At the end of a level steel tube stands an upright stem that carries a forearm cradle. This piece joins the tube to the stem. Measure from the tube's end face.

The tube is 16 outside, reamed to 12 for 27 mm, with a level 4 mm cross hole 14 mm in from the end. The stem is 15 mm in diameter, its axis 14.5 mm beyond the tube's end, and has a 10 mm cross bore in line with the tube. A 4 mm pin comes up along the stem's axis and must lock the joint.

A person leaning on the cradle puts 150 N and 7 N m on the joint; the moment may bend it or twist it about the tube's axis. The joint is in sight and is wiped with disinfectant. 200 a year.

Both ends are round bores, so the plug is one turned piece of 303, polished where it shows. The shank is 11.95 in diameter and 26 long. It leaves a thin gap for retaining compound, and the level pin locks it. A 2 mm collar matches the tube's 16 mm, and a 5 mm cone runs down to the stem.

The spigot is 9.97 in diameter and 13 long, so it ends 2 mm inside the far side of the stem.

The upright pin hole is the weak section. If all 7 N m reached it, bending would be 7000 / 40 = 175 MPa, about three quarters of the yield of 303. The bore takes over part of the moment before the hole, so the real stress is lower, but this joint needs a load test. At the full 10 mm, the spigot's root sees about 80 MPa.

CAD program (FreeCAD, mm):

```python
"""Tube plug, drawn on end. z = 0 is the tube's end and z runs along the tube toward the stem; the upright pin's hole lies along x, the level pin's along y."""

import FreeCAD as App
import Part
from FreeCAD import Vector

LEAD = 0.5  # chamfer on the spigot's end
TUBE_D = 16
PLUG_SEAT, PLUG_L, PLUG_PIN, PLUG_COLLAR, PLUG_CONE = 12, 26, 14, 2, 5  # the tube's end is reamed
PLUG_D = PLUG_SEAT - 0.05
SPIGOT_D, SPIGOT_L, SPIGOT_PLAY = 10, 13, 0.03
STEM_FOOT = 15


def half_section(corners):
    """The (radius, z) section of a round piece, ready to revolve."""
    points = [Vector(x, 0, z) for x, z in corners]
    return Part.Face(Part.makePolygon(points + points[:1]))


PLUG_NECK = PLUG_COLLAR + PLUG_CONE

r, spigot, end = PLUG_D / 2, (SPIGOT_D - SPIGOT_PLAY) / 2, PLUG_NECK + SPIGOT_L
plug = half_section([(0, -PLUG_L), (r - 1, -PLUG_L), (r, 1 - PLUG_L), (r, 0), (TUBE_D / 2, 0), (TUBE_D / 2, PLUG_COLLAR), (spigot, PLUG_NECK), (spigot, end - LEAD), (spigot - LEAD, end), (0, end)]).revolve(Vector(0, 0, 0), Vector(0, 0, 1), 360)
level_hole = Part.makeCylinder(2, 2 * TUBE_D, Vector(0, -TUBE_D, -PLUG_PIN), Vector(0, 1, 0))
upright_hole = Part.makeCylinder(2, 2 * TUBE_D, Vector(-TUBE_D, 0, PLUG_NECK + STEM_FOOT / 2), Vector(1, 0, 0))
plug = plug.cut(level_hole).cut(upright_hole).removeSplitter()

result = plug
Part.show(result)
```
